In a robot's wrist drive, an 18-tooth motor pulley turns this wheel at a quarter of its own speed, by a 10 mm wide belt with 5 mm round teeth. The wheel sits on a ground shaft of 15.012 mm with a 5 mm key, and mustn't work loose when the tool reverses, which puts 14.7 N m on the wheel. Its lower face rests on another pulley; from there, the belt runs between 1.5 and 11.5 mm, and the shaft's bearing begins at 9.5 mm, with an inner ring 21.4 mm across that the wheel must support. A fixed flange, 64 mm across, starts at the same height, under a fixed plate at 13.5 mm. The motor's pulley stops the belt from climbing, but nothing yet stops it from dropping. The wheel should be light, as it starts and stops all day. 600 a year.

A quarter of the speed means 72 teeth, about 113 mm over the tips. At that size steel would be nearly three times as heavy, so the wheel is 6061, anodised for wear. Tips and bore are turned in one chucking so that the belt runs true, and the grooves are then milled.

The fixed flange sits lower than the belt's upper edge, so the wheel is a dish: a 6 mm web with a 100 mm recess above it, which leaves 3.5 mm under the flange. The rim is 12 mm high, 1.5 mm below the plate. Its lower 1 mm is a flange, 117 mm across, that keeps the belt from dropping.

A hub 24 mm across rises to 9.5 mm and supports the bearing's inner ring. At full width, its face would reach 1.3 mm past that ring all round and turn only 0.3 mm from the bearing's fixed seal, which it could rub. So the hub's top edge has a 1.5 mm chamfer, which leaves a face 21 mm across. The 14.97 mm bore presses on by 0.04 mm, which takes the play out of the key at each reversal. Six 20 mm holes lighten the web.

The model, in FreeCAD:

```python
"""Idler wheel."""

import math

import FreeCAD as App
import Part
from FreeCAD import Vector

LEAD_IN = 0.5
KEY_DEEP = {5: (3, 2.3), 6: (3.5, 2.8)}
BELT_PITCH = 5
BELT_LAND = 0.57
GROOVE, PULLEY_FLANGE = (1.7, 2.16, 0.55), (1.8, 1)  # HTD 5M groove: radius, depth and tip radius; the flanks open toward the tips
J4_FIRST_BIG = 72
IDLER_PLATE_Z = 401.5
HOUSING_FLANGE_T = 4
WHEEL_Z = 388
WHEEL_H = 12
IDLER_KEY = (5, 36)
WHEEL_BORE = 14.97
WHEEL_WEB = 6
WHEEL_RIM = 100
HUB_OD = 24
HUB_CHAMFER = 1.5  # keeps the hub's face within the bearing's inner ring, clear of the seal
SIX = range(0, 360, 60)


def polar(r, angle):
    return Vector(r * math.cos(math.radians(angle)), r * math.sin(math.radians(angle)), 0)


def rod(d, z0, z1):
    return Part.makeCylinder(d / 2, z1 - z0, Vector(0, 0, z0))


def pitch_r(teeth):
    return teeth * BELT_PITCH / (2 * math.pi)


def keyed_bore(d, key, z0, z1):
    """A hub's bore with its DIN 6885 keyway toward +x."""
    keyway = Part.makeBox(d / 2 + KEY_DEEP[key][1], key, z1 - z0, Vector(0, -key / 2, z0))
    return rod(d, z0, z1).fuse(keyway)


def tip_r(teeth):
    return pitch_r(teeth) - BELT_LAND


def flange_r(teeth):
    return tip_r(teeth) + PULLEY_FLANGE[0]


def toothed(teeth):
    """A pulley's outline: HTD 5M grooves with rounded tips, the first toward +x."""
    (r, deep, round_r), tip = GROOVE, tip_r(teeth)
    bottom, rounds = tip - deep + r, tip - round_r
    half = math.degrees(math.acos((bottom ** 2 + rounds ** 2 - (r + round_r) ** 2) / (2 * bottom * rounds)))
    edges = []
    for angle in [360 * k / teeth for k in range(teeth)]:
        centre = polar(bottom, angle)
        lips = [polar(rounds, angle + side * half) for side in (-1, 1)]
        tips = [polar(tip, angle + side * half) for side in (-1, 1)]
        flanks = [centre + (lip - centre) * (r / (r + round_r)) for lip in lips]
        middles = [lip + ((a - lip) + (b - lip)).normalize() * round_r for a, b, lip in zip(tips, flanks, lips)]
        edges += [Part.Arc(tips[0], middles[0], flanks[0]).toShape(),
                  Part.Arc(flanks[0], polar(tip - deep, angle), flanks[1]).toShape(),
                  Part.Arc(flanks[1], middles[1], tips[1]).toShape(),
                  Part.Arc(tips[1], polar(tip, angle + 180 / teeth), polar(tip, angle + 360 / teeth - half)).toShape()]
    return Part.Face(Part.Wire(edges))


def teeth_of(teeth, z0, z1):
    return toothed(teeth).translated(Vector(0, 0, z0)).extrude(Vector(0, 0, z1 - z0))


HOUSING_Z = IDLER_PLATE_Z - HOUSING_FLANGE_T
WHEEL_HUB_H = HOUSING_Z - WHEEL_Z
WHEEL_HOLES = [Part.makeCylinder(20 / 2, WHEEL_WEB, polar(64 / 2, angle)) for angle in SIX]  # they lighten it

t = PULLEY_FLANGE[1]
wheel = rod(2 * flange_r(J4_FIRST_BIG), 0, t).fuse(teeth_of(J4_FIRST_BIG, t, WHEEL_H))
wheel = wheel.cut(rod(WHEEL_RIM, WHEEL_WEB, WHEEL_H))

hub = HUB_OD / 2
hub_top = Part.makeCone(hub, hub - HUB_CHAMFER, HUB_CHAMFER, Vector(0, 0, WHEEL_HUB_H - HUB_CHAMFER))
wheel = wheel.multiFuse([rod(HUB_OD, 0, WHEEL_HUB_H - HUB_CHAMFER), hub_top]).removeSplitter()

wheel = wheel.cut(keyed_bore(WHEEL_BORE, IDLER_KEY[0], 0, WHEEL_HUB_H))
wheel = wheel.cut(Part.makeCone(WHEEL_BORE / 2 + LEAD_IN, WHEEL_BORE / 2, LEAD_IN))
for hole in WHEEL_HOLES:
    wheel = wheel.cut(hole)

result = wheel.removeSplitter()
Part.show(result)
```
